A robot's wrist housing is cut off along a 45° slant, and this part closes it and carries a control cap. Take the tool axis as z, with the bend axis at z = 0. The housing's slanted face crosses z at 15.6 mm and rises toward +y, and a soft seal, 1 mm thick when squeezed, lies on it; the outside radius there runs from 44.5 mm on the low side to 42 mm on the high side. Inside, a plate at z = 64 has M3 threads at 23 mm radius, at 90°, 210° and 330°. Pockets in the housing, open upward, have outer walls at 39.5 mm radius, at 190°, 245°, 295° and 350°; at that wall their floors lie 5.6 mm below the slanted face, measured along z. The cap's flat base is 74.6 mm across, at z = 78.5. It brings a foam sealing ring (66.6 mm inside, 73 mm outside, 1.5 mm thick), three 2.2 mm tapping screws at 24 mm radius (30°, 150°, 270°) and a lead with a 10 × 4.5 mm plug. People push the cover sideways with 150 N, and splashes reach it. Annual quantity: 800.

This is a handled, visible shell with many details inside, so I mould it in PC-ABS with a 2.5 mm wall. The barrel narrows upward, which lets it leave the mould along z.

Three bosses reach down from the top and end 1 mm above the plate. With the plate only 14 mm below, they stay short and stiff. Their screw wells open under the cap, so no head shows. Each has a 4.5 mm hole for a metal sleeve, whose flange fills that 1 mm and takes the screw's load.

The low side of the rim is far from those screws. Four ribs, 1 mm thick at the tip, reach down into the housing's pockets with 0.3 mm of play to the outer walls. They stop the rim from moving outward or along x; a push toward +y is left to the screws. To leave the mould, the ribs run up the whole wall, and their draft thickens them on the way. From 1.5 mm at the tip, with 0.5° of draft, they would be 3.1 mm thick at the top of the barrel, more than the 2.5 mm wall, and leave sink marks on the visible side. So they start at 1 mm with 0.25° of draft, which gives 1.8 mm at the top; for so little draft, their grooves in the mould's core are polished along z. I give the outside a fine texture to hide the sink that is left. The texture fades out below z = 0: there the outside's draft drops from 1.4° to under 0.5° at the low edge, too little for a textured wall to leave the mould unscuffed, and the ribs, at most 1.2 mm thick there, hardly sink.

The top has a 1 mm deep groove for the cap's seal, three small bosses for the tapping screws, and a 20 mm hole that passes the lead with its plug.

CAD program (FreeCAD, mm):

```python
"""Wrist cover."""

import math
import FreeCAD as App
import Part
from FreeCAD import Vector

COVER_WALL = 2.5  # mouldings
WRIST_BOTTOM = -67  # from the bend axis
WRIST_ROWS = [(43.7, WRIST_BOTTOM), (44.6, -38), (44.1, 0), (43, 36), (41.4, 69)]  # radius, height
WRIST_SHOULDER = [(38.7, 73.5), (37.4, 78.5)]  # the hollow step under the cap
WRIST_SLANT = 45  # the cover's seam rises toward +y
WRIST_SEAM_HEIGHT = 17  # of the cover's edge, on the tool axis
Z_AXIS = Vector(0, 0, 1)


def wrist_barrel(wall=0):
    side = [Vector(r - wall, 0, z) for r, z in WRIST_ROWS]
    step = [Vector(r - wall, 0, z - wall * share) for (r, z), share in zip(WRIST_SHOULDER, (0.5, 1))]
    spline = Part.BSplineCurve()
    spline.interpolate(side)
    arc = Part.Arc(side[-1], *step)
    rest = Part.makePolygon([step[-1], Vector(0, 0, step[-1].z), Vector(0, 0, WRIST_BOTTOM), side[0]])
    profile = Part.Face(Part.Wire([spline.toShape(), arc.toShape()] + rest.Edges))
    barrel = profile.revolve(Vector(0, 0, 0), Z_AXIS, 360)
    # The closing edge of the round faces lies behind a rib.
    return barrel.rotated(Vector(0, 0, 0), Z_AXIS, TONGUE_ANGLES[0])


def polar(radius, angle, z=0):
    return Vector(radius * math.cos(math.radians(angle)), radius * math.sin(math.radians(angle)), z)


def spaced(count, first=0):
    return [first + 360 * k / count for k in range(count)]


SQUEEZED = 1
SLEEVE_D = 4.5
DRAFT, RIB_DRAFT = (math.tan(math.radians(a)) for a in (1.5, 0.25))  # the ribs run up the whole wall, and more would thicken them into sink marks
SCREW_SEAT = 2.5  # plastic under a cover screw's head
SCREW_WELL_R = 3.1
BOSS_R = 4.8
WRIST_CUT = App.Placement(Vector(0, 0, WRIST_SEAM_HEIGHT), App.Rotation(Vector(1, 0, 0), WRIST_SLANT))
CAP_FLOOR = WRIST_SHOULDER[-1][1]
CARRIER_Z = 61
CARRIER_THICKNESS = 3.04
CARRIER_TOP = CARRIER_Z + CARRIER_THICKNESS
CARRIER_SCREW_R, CARRIER_SCREW_ANGLES = 23, spaced(3, 90)
TONGUE_ANGLES = (190, 245, 295, 350)  # ribs of the cover reach into the housing and line up its rim
TONGUE_R, TONGUE_WIDTH, TONGUE_THICKNESS, TONGUE_REACH, TONGUE_PLAY = 39.5, 7, 1, 6, 0.3


def tongue_tips():
    """A frame at the outer corner of each tongue's tip, with its x outward."""
    tips = []
    for a in TONGUE_ANGLES:
        p = polar(TONGUE_R, a)
        p.z = WRIST_SEAM_HEIGHT + p.y * math.tan(math.radians(WRIST_SLANT)) - TONGUE_REACH
        tips.append(App.Placement(p, App.Rotation(Z_AXIS, a)))
    return tips


def drafted(radius, z0, z1, at):
    """A pin that widens upward by the mould's draft."""
    return Part.makeCone(radius, radius + DRAFT * (z1 - z0), z1 - z0, at + Vector(0, 0, z0))


def screw_well(at):
    seat = SQUEEZED + SCREW_SEAT
    shank = Part.makeCylinder(SLEEVE_D / 2, seat + 1, at + Vector(0, 0, -1))
    return shank.fuse(drafted(SCREW_WELL_R, seat, seat + 50, at))


LID_SCREW_R = 24
LID_SCREW_ANGLES = spaced(3, 30)
CAP_GROOVE_R = (33.2, 36.6)  # for the cap's sealing ring
CAP_OPENING_R = 10


def tongue(outer):
    """A drafted blade that rises from a tongue's tip."""
    height = 120
    grow = height * RIB_DRAFT
    half = TONGUE_THICKNESS / 2
    blade = Part.makeWedge(-TONGUE_WIDTH, 0, -half, -half - grow, -TONGUE_WIDTH - grow,
                           outer, height, half, half + grow, outer + grow)
    return blade.rotated(Vector(0, 0, 0), Vector(1, 0, 0), 90)


def wrist_cover_wells():
    return [screw_well(polar(CARRIER_SCREW_R, a, CARRIER_TOP)) for a in CARRIER_SCREW_ANGLES]


above_cut = Part.makeBox(400, 400, 400, Vector(-200, -200, 0)).transformed(WRIST_CUT.toMatrix())

ribs = []
rib_limit = wrist_barrel(COVER_WALL / 2)
for tip in tongue_tips():
    rib = tongue(5).transformed(tip.toMatrix()).common(above_cut)
    rib = rib.fuse(tongue(-TONGUE_PLAY).transformed(tip.toMatrix()))
    ribs.append(rib.common(rib_limit).removeSplitter())

# The outside gets a fine texture, which fades out below z = 0.
cover = wrist_barrel().cut(wrist_barrel(COVER_WALL)).common(above_cut)
cover = cover.multiFuse(ribs).removeSplitter()

lid_spots = [polar(LID_SCREW_R, a, CAP_FLOOR) for a in LID_SCREW_ANGLES]
cover = cover.multiFuse([Part.makeCone(2.4, 2.65, 9, p - Vector(0, 0, 9)) for p in lid_spots]).removeSplitter()
for p in lid_spots:
    cover = cover.cut(Part.makeCone(0.8, 0.9, 7.5, p - Vector(0, 0, 7.5)))
opening_depth = COVER_WALL + 0.5
cover = cover.cut(Part.makeCylinder(CAP_OPENING_R, opening_depth, Vector(0, 0, CAP_FLOOR - opening_depth)))

bosses = [drafted(BOSS_R, CARRIER_TOP + SQUEEZED, CAP_FLOOR - 1, polar(CARRIER_SCREW_R, a)) for a in CARRIER_SCREW_ANGLES]
cover = cover.multiFuse(bosses).removeSplitter()
for well in wrist_cover_wells():
    cover = cover.cut(well)

groove_inner, groove_outer = (Part.makeCylinder(r, SQUEEZED + 1, Vector(0, 0, CAP_FLOOR - SQUEEZED)) for r in CAP_GROOVE_R)
cover = cover.cut(groove_outer.cut(groove_inner))

result = cover.removeSplitter()
Part.show(result)
```
